- Hides the screws that fix a robot's upper arm at the shoulder, and completes the end of a raised strip that runs along the arm.
- Datum: the shoulder axis on the arm's flat outer wall; first number along the arm, second forward, heights from the wall.
- Strip: 16 mm high. At the wall its sides run tangent to a 66 mm radius about the axis, and at its face to 45 mm. It is cut off along an arc of 100 mm radius about (−15, −3), and the cover starts there.
- Underneath: a cast pad, 112 mm across and 6 mm high, centred at (15, 1), with an open well in it.
- M3 threads in the wall at (60, 45), (76, −24.5) and (−59.5, −14).
- Must come off with a hex key, take the push of a hand, keep out a 1 mm wire and not feed a flame.
- 1,500 a year, white like the arm.

A shaped, light shell at 1,500 a year suits injection moulding. ABS V0 gives colour, toughness and flame resistance without paint.

The outside carries on the strip's shape: steep skirt, bevel, then a slightly crowned face 16 mm up. With 2 mm walls, down to about 1.5 mm low on the skirt where it slopes in, the inside is about 14 mm high, well over the 6 mm pad. A wall closes the end at the arc and stiffens it. It stands 0.6 mm off the strip at its foot and about 1.4 mm at the face, because both sides have draft. Its edge rests on the arm and keeps the wire out. The inside corner has a 1 mm radius.

Three drafted bosses reach down to the arm, so tightening a screw doesn't bend the shell. Two have their seats 10 mm up, in round recesses. At the third, close to the rim, the surface is only about 7.5 mm high. Its seat lies at 4 mm, and its recess is open toward the edge, which avoids a sliver of plastic there.

The part in CadQuery (millimetres):

```python
"""Shoulder cover."""

import math
import cadquery as cq

CLEAR = {3: 3.4, 4: 4.5, 5: 5.5, 6: 6.6, 8: 9, 10: 11}
UPPER_ARM = 270
DRAFT = 0.024  # slope of cast and moulded walls, 1.4 degrees
COVER_WALL = 2
SEAM = 0.6  # between a cover's end and its casting
RIB_FOOT = (66, 55, 800, 380)
RIB_FACE = (45, 42, 640, 420)
RIB_H = 16
RIB_BEVEL = (0.35, 0.6)  # where the bevel begins, as shares of the way in and up from the foot to the face
ARM_LEAN = 5.5
SHOULDER_SEAM = ((-15, -3), 100)
SHOULDER_COVER_SCREWS = [(60, 45, 10), (76, -24.5, 10), (-59.5, -14, 4)]  # along the arm, forward, height of the seat


def rod(d, z0, z1, at, slope, turn=0):
    """An upright cone that narrows toward z1. The seam line of its side is turned from +x by that angle."""
    cone = cq.Solid.makeCone(d / 2, d / 2 - slope * (z1 - z0), z1 - z0)
    return cone.moved(cq.Location((*at, z0), (0, 0, turn)))


def skin(*bands):
    """A closed body through bands of outlines. Each band is one smooth surface, and begins where the last one ends."""
    faces = [cq.Face.makeFromWires(bands[0][0]), cq.Face.makeFromWires(bands[-1][-1])]
    for band in bands:
        loft = cq.Solid.makeLoft(list(band), len(band) == 2)
        faces += [face for face in loft.Faces() if face.geomType() != "PLANE"]
    return cq.Workplane(obj=cq.Solid.makeSolid(cq.Shell.makeShell(faces)).fix())


def blend(a, b, f):
    """An arm outline between two others."""
    return [p + (q - p) * f for p, q in zip(a[:2], b[:2])] + [1 / (1 / p + (1 / q - 1 / p) * f) for p, q in zip(a[2:], b[2:])]


def arm_outline(sizes, height, inset=0):
    """Round the shoulder and the elbow, with a convex front and a hollow back that meet both ends tangentially."""
    r1, r2, front, back = sizes
    length = UPPER_ARM / math.cos(math.radians(ARM_LEAN))
    ends, touch, middle = (cq.Vector(0, 0, 0), cq.Vector(length, 0, 0)), [], []
    for d1, d2, radius in ((front - r1, front - r2, front - inset), (back + r1, back + r2, back + inset)):
        along = (d1 * d1 - d2 * d2 + length * length) / (2 * length)
        centre = cq.Vector(along, -math.sqrt(d1 * d1 - along * along), 0)
        ways = [(end - centre).normalized() for end in ends]
        touch.append([centre + way * radius for way in ways])
        middle.append(centre + (ways[0] + ways[1]).normalized() * radius)
    (f1, f2), (b1, b2) = touch
    return (
        cq.Workplane("XY", origin=(0, 0, height))
        .moveTo(f1.x, f1.y)
        .threePointArc(middle[0], f2)
        .threePointArc(cq.Vector(length + r2 - inset, 0, 0), b2)
        .threePointArc(middle[1], b1)
        .threePointArc(cq.Vector(inset - r1, 0, 0), f1)
        .wire()
        .val()
    )


def rib_form(wall=0, below=2):
    """The raised strip on the upper arm: a steep skirt, a flat bevel and a slightly crowned face. Its two ends are the covers."""
    def wire(f, height, inset=0):
        return arm_outline(blend(RIB_FOOT, RIB_FACE, f), height, wall + inset)

    top = RIB_H - wall
    edge = [wire(-0.005 * below, -below), wire(0.03, 3), wire(RIB_BEVEL[0], 3 + RIB_BEVEL[1] * (top - 4)), wire(1, top - 1)]
    return skin(*zip(edge, edge[1:]), [edge[-1], wire(1, top - 0.3, 13), wire(1, top, 27)])


def seam_disc(seam, grow=0, slope=DRAFT):
    """All that lies on a cover's side of its seam."""
    return cq.Workplane(obj=rod(2 * (seam[1] + grow + 12 * slope), -12, 30, seam[0], slope, turn=180))


def recess(x, y, seat):
    """Room for a screw's head. At the shoulder's very edge it is left open outward."""
    if x > 0:
        return cq.Workplane(obj=rod(6.2, seat, seat + 40, (x, y), -DRAFT))
    widening = 2 * 20 * DRAFT
    return (
        cq.Workplane(cq.Plane((x, y, seat), (x, y, 0), (0, 0, 1)))
        .center((15 - 3.1) / 2, 0)
        .slot2D(15 + 3.1, 6.2)
        .workplane(offset=20)
        .slot2D(15 + 3.1 + widening, 6.2 + widening)
        .loft(ruled=True)
    )


# One end of the rib, shut by a wall at the seam. The corner inside that wall is rounded.
outer = rib_form().intersect(seam_disc(SHOULDER_SEAM, -SEAM))
inner = rib_form(COVER_WALL, 4).intersect(seam_disc(SHOULDER_SEAM, -SEAM - COVER_WALL))
room = (
    inner.faces("%CONE")
    .edges()
    .filter(lambda edge: edge.BoundingBox().zmax > 0)
    .fillet(COVER_WALL / 2)
)

# bosses and the recesses of the screws' heads
for x, y, seat in SHOULDER_COVER_SCREWS:
    room = room.cut(cq.Workplane(obj=rod(8.4, -3, 50, (x, y), -DRAFT, turn=90)))
    outer = outer.cut(recess(x, y, seat))

shell = outer.cut(room)

# the screws' holes
for x, y, seat in SHOULDER_COVER_SCREWS:
    shell = shell.cut(cq.Workplane(obj=rod(CLEAR[3] + 2 * 0.01 * (seat + 0.5), -0.5, seat, (x, y), 0.01)))

# trimmed flat at the cover's rim
result = shell.cut(cq.Workplane("XY").rect(500, 500).extrude(-12))
```
